Outer box of an etch tool's power module; 100 a year. Origin: box centre at frame level; x right, y rear, z up.
- Floor underside at z 3, between frame bolt heads 13 mm wide at x ±163.
- Floor carries four M4 pillars on 262 × 210 mm; a 275 × 226 mm deck is lowered onto them. Equipment reaches z 140.
- Front (x, z): M14 tube union (21.5, 67), M12 (45.5, 67).
- Rear (x, z): 43 mm inlet, M4 screws 54 mm apart (13, 67); winged snap-in sockets 21.1 × 27.4 mm (72, 64), 8.4 × 27.4 mm (107.5, 64); 12 mm breaker bush with flat (131, 112); M4 posts (−36.5, 102), (−19.5, 102). Inside it, M4 studs 12 mm long are welded on before the deck goes in, for the earth (−28, 90) and a cable tie (58, 96).
- Ends (y, z): 3 mm latch rivets (0, 83), (0, 101); right end also M3 screws (−28.2, 116.2), (−21.8, 109.8).
- 120 W of heat, 35 °C room; a 12 mm finger stays out.
- Wiped with alcohol; earthed.

Alcohol wiping and earthing both favour bare metal, so the box is 1.5 mm 304 stainless. At 100 a year a drawing die wouldn't pay. The blank is laser cut with all its openings, and four walls are folded up from the floor. The corners have reliefs at the bends and a half lap for a TIG seam.

The bolt heads leave 313 mm; a length of 305 mm clears each by 4 mm. A width of 254 mm leaves 12.5 mm on each side of the deck. The rear studs take 12 mm of that, so the deck is lowered 4 mm forward of its place, passes them by 4.5 mm, and is moved back just above the pillars. The rim at z 153.5 stands 13.5 mm above the equipment.

The heat leaves through 24 slots, 77 × 9.5 mm, too narrow for the finger. They give about 171 cm² and start 4.75 mm above the floor bend, so folding doesn't distort them. The breaker hole keeps a flat against turning, and the socket openings are notched for the wings. Outer cut edges are broken by 0.3 mm for hands.

CAD program (FreeCAD, mm):

```python
"""Body."""

import math

import FreeCAD as App
import Part
from FreeCAD import Vector

LENGTH, WIDTH, HEIGHT, SHEET = 305, 254, 152, 1.5
SEAM, RELIEF = 0.2, 0.3  # the corners are drawn as folded, before the weld fills them
DEBURR = 0.3  # cut edges that a hand meets
FLOOR_Z = 3  # four feet, welded on underneath, lift the floor screws' heads off the tool's frame; they aren't drawn here
SLOT_L, SLOT_W, SLOT_PITCH, SLOT_ROWS = 77, 9.5, 19, 4
SLOT_X, SLOT_Z, SLOT_COLUMNS = -68.5, 44, 102
CLEAR = {2: 2.4, 3: 3.4, 4: 4.5}  # ISO 273
VACUUM_X, VENT_X, PORT_Z = 21.5, 45.5, 67
VACUUM_THREAD, VENT_THREAD, BUSH_PLAY = 14, 12, 0.3
INLET_X = 13
INLET_Z = 67
INLET_D = 43
INLET_SCREWS = 54
SOCKET_X, SOCKET_Z = {3: 72, 1: 107.5}, 64  # by the number of columns
SOCKET_PITCH = 6.35
SOCKET_ROWS = 4
SOCKET_WALL = 1
WING_OUT = 4.5
WING_W = 5
WING_CATCH = 0.5
SOCKET_KEY = 2
BREAKER_X = 131
BREAKER_Z = 112
BREAKER_BUSH = 12
BUSH_FLAT = 5.2  # keeps the breaker from turning
POST_X = (-36.5, -19.5)
POST_Z = 102
LATCH_Z = 106.5
RIVET_Z, RIVET_HOLE = (-5.5, -23.5), 3.2
PILLAR_GRID = (262, 210)
SWITCH_Y, SWITCH_Z, SWITCH_TILT, SWITCH_SCREWS = -25, 113, 45, 9
X, Y, Z = Vector(1, 0, 0), Vector(0, 1, 0), Vector(0, 0, 1)


def block(length, width, height, x=0, y=0, z=0):
    """A box centred on x and y that stands on z."""
    return Part.makeBox(length, width, height, Vector(x - length / 2, y - width / 2, z))


def round_bottom(box, radius):
    bottom = box.BoundBox.ZMin
    return box.makeFillet(radius, [e for e in box.Edges if abs(e.CenterOfMass.z - bottom) < 0.01])


def tray(length, width, height):
    """Four walls folded up from a floor; the corners are half-lapped for a TIG seam."""
    notch = 2 * SHEET + RELIEF
    outside = round_bottom(block(length, width, height), 2 * SHEET)
    inside = round_bottom(block(length - 2 * SHEET, width - 2 * SHEET, height, z=SHEET), SHEET)
    shape = outside.cut(inside)
    for x in (-length / 2, length / 2):
        for side in (-1, 1):
            y = side * width / 2
            shape = shape.cut(block(2 * notch, 2 * notch, notch, x, y))
            shape = shape.cut(block(SHEET, 2 * SHEET, height, x, y))
            shape = shape.cut(block(2 * notch, SEAM, height, x, side * (width - 2 * SHEET - SEAM) / 2))
    return shape.removeSplitter()


def cut_edges(shape):
    """The cut edges of a tray's four walls, on the outside."""
    walls = [f for f in shape.Faces
             if abs(f.CenterOfMass.x) > LENGTH / 2 - 0.01 or abs(f.CenterOfMass.y) > WIDTH / 2 - 0.01]
    fold_z = FLOOR_Z + 2 * SHEET
    return [e for wall in walls for e in wall.Edges if e.CenterOfMass.z > fold_z + 0.01]


def slot(centre, along, normal):
    """A level slot through both of the walls that face along the normal."""
    radius = SLOT_W / 2
    start = centre - normal * LENGTH
    reach = along * (SLOT_L / 2 - radius)
    up = Z * radius
    a, b = start - reach - up, start + reach - up
    c, d = start + reach + up, start - reach + up
    wire = Part.Wire([
        Part.LineSegment(a, b).toShape(),
        Part.Arc(b, start + along * (SLOT_L / 2), c).toShape(),
        Part.LineSegment(c, d).toShape(),
        Part.Arc(d, start - along * (SLOT_L / 2), a).toShape(),
    ])
    return Part.Face(wire).extrude(normal * (2 * LENGTH))


def hole(d, centre, axis):
    return Part.makeCylinder(d / 2, 4 * SHEET, centre - axis * (2 * SHEET), axis)


def breaker_cutout():
    """Round, with a flat on the +x side."""
    radius = (BREAKER_BUSH + BUSH_PLAY) / 2
    flat = BUSH_FLAT + BUSH_PLAY / 2
    half = math.sqrt(radius ** 2 - flat ** 2)
    centre = Vector(BREAKER_X, WIDTH / 2 - 2 * SHEET, BREAKER_Z)
    low, high = centre + Vector(flat, 0, -half), centre + Vector(flat, 0, half)
    wire = Part.Wire([
        Part.Arc(high, centre - X * radius, low).toShape(),
        Part.LineSegment(low, high).toShape(),
    ])
    return Part.Face(wire).extrude(Y * (4 * SHEET))


def socket_size(columns):
    return [n * SOCKET_PITCH + 2 * SOCKET_WALL for n in (columns, SOCKET_ROWS)]


def socket_cutout(columns):
    """Notched for the four wings and the key."""
    wide, high = (side + BUSH_PLAY for side in socket_size(columns))
    w, h = wide / 2, high / 2
    wing = (wide - BUSH_PLAY) / 2 + WING_OUT - WING_CATCH
    wing_z = h - WING_W - BUSH_PLAY
    key = (SOCKET_KEY + BUSH_PLAY) / 2
    right = [(key, h + SOCKET_KEY), (key, h), (wing, h), (wing, wing_z), (w, wing_z),
             (w, -wing_z), (wing, -wing_z), (wing, -h)]
    outline = right + [(-x, z) for x, z in reversed(right)]
    points = [Vector(SOCKET_X[columns] + x, WIDTH / 2 - 2 * SHEET, SOCKET_Z + z) for x, z in outline]
    return Part.Face(Part.makePolygon(points + points[:1])).extrude(Y * (4 * SHEET))


deburred = True

body = tray(LENGTH, WIDTH, HEIGHT - SHEET).translated(Vector(0, 0, FLOOR_Z))

slot_rows = [SLOT_Z + (i - (SLOT_ROWS - 1) / 2) * SLOT_PITCH for i in range(SLOT_ROWS)]
body = body.cut([slot(Vector(SLOT_X, 0, z), X, Y) for z in slot_rows])
body = body.cut([slot(Vector(0, y, z), Y, X) for y in (-SLOT_COLUMNS / 2, SLOT_COLUMNS / 2) for z in slot_rows])

holes = [
    hole(VACUUM_THREAD + BUSH_PLAY, Vector(VACUUM_X, -WIDTH / 2, PORT_Z), Y),
    hole(VENT_THREAD + BUSH_PLAY, Vector(VENT_X, -WIDTH / 2, PORT_Z), Y),
    breaker_cutout(),
    hole(INLET_D + 1, Vector(INLET_X, WIDTH / 2, INLET_Z), Y),
]
for side in (-1, 1):
    holes.append(hole(CLEAR[4], Vector(INLET_X + side * INLET_SCREWS / 2, WIDTH / 2, INLET_Z), Y))
    tilt = math.radians(SWITCH_TILT)
    screw_y = SWITCH_Y - side * SWITCH_SCREWS / 2 * math.sin(tilt)
    screw_z = SWITCH_Z + side * SWITCH_SCREWS / 2 * math.cos(tilt)
    holes.append(hole(CLEAR[3], Vector(LENGTH / 2 - SHEET, screw_y, screw_z), X))
    for y in (-PILLAR_GRID[1] / 2, PILLAR_GRID[1] / 2):
        holes.append(hole(CLEAR[4], Vector(side * PILLAR_GRID[0] / 2, y, FLOOR_Z), Z))
    for z in RIVET_Z:
        holes.append(hole(RIVET_HOLE, Vector(side * LENGTH / 2, 0, LATCH_Z + z), X))
for x in POST_X:
    holes.append(hole(CLEAR[4], Vector(x, WIDTH / 2 - SHEET, POST_Z), Y))
for columns in SOCKET_X:
    holes.append(socket_cutout(columns))
body = body.cut(holes)

if deburred:
    body = body.makeChamfer(DEBURR, cut_edges(body))

result = body
Part.show(result)
```
